Coolant mist and splashes reach the electrical terminal box of a machine-tool pump. We need the seal between the box and its flat lid, to IP55 in air of up to 40 °C.

- The lid is 110 x 110 mm with 8 mm corner radii. All positions are from its centre.
- The box's rim has the same outline. It is as cast and at least 3 mm wide.
- Four M6 screws on 94 x 94 mm hold the lid, through 6.6 mm clearance holes that water can enter. Round each screw the box has metal to a radius of 8 mm.
- At each screw a metal stop, 9 mm across, stands 1.2 mm above the rim. The lid must close onto all four stops, since they earth it.
- The lid comes off whenever the supply cable is connected.
- Output is 3,000 pumps a year, with one seal in each.

The stops fix the closed gap at 1.2 mm. Rubber 1.5 mm thick is then squeezed by 0.3 / 1.5 = 20%, which takes up the unevenness of a cast rim, however hard the screws are tightened.

The material is nitrile, because it withstands the oil in coolant. Both faces are flat, so the gasket is cut from sheet with a steel-rule die and needs no mould. It lies loose, and the lid can be opened without tearing it.

The outside follows the lid. Along the sides the strip is 5 mm wide, 2 mm more than the rim, because a 3 mm strip would be harder to cut and to lay straight. The extra width hangs inward.

Water can come down the lid's screw holes, so the rubber also passes inside the screws. There 8 - 4.8 = 3.2 mm of it lies on metal. The four holes are 9.6 mm across and clear the stops by 0.3 mm all round, so that no rubber is caught between stop and lid.

CAD program (build123d, mm):

```python
"""Lid gasket."""

from build123d import *

BOX_W = 110
BOX_R = 8
BOX_WALL = 3
LID_SCREWS = 94
GASKET_T = 1.5
STOP_D = 9
CORNER_R = 8


def grid(dx, dy, nx=2, ny=2, z=0):
    return [Pos(dx * (i - (nx - 1) / 2), dy * (j - (ny - 1) / 2), z) for j in range(ny) for i in range(nx)]


def lid_outline(hole):
    with BuildSketch() as outline:
        RectangleRounded(BOX_W, BOX_W, BOX_R)
        with Locations(grid(LID_SCREWS, LID_SCREWS)):
            Circle(hole / 2, mode=Mode.SUBTRACT)
    return outline.sketch


corner = BOX_W - LID_SCREWS + 2 * CORNER_R
with BuildSketch() as opening:
    Rectangle(BOX_W - 2 * BOX_WALL, BOX_W - 2 * BOX_WALL)
    with GridLocations(BOX_W, BOX_W, 2, 2):
        RectangleRounded(corner, corner, CORNER_R, mode=Mode.SUBTRACT)
    offset(amount=-2)
with BuildPart() as gasket:
    with BuildSketch():
        add(lid_outline(STOP_D + 0.6))
        add(opening.sketch, mode=Mode.SUBTRACT)
    extrude(amount=GASKET_T)

result = gasket.part
```
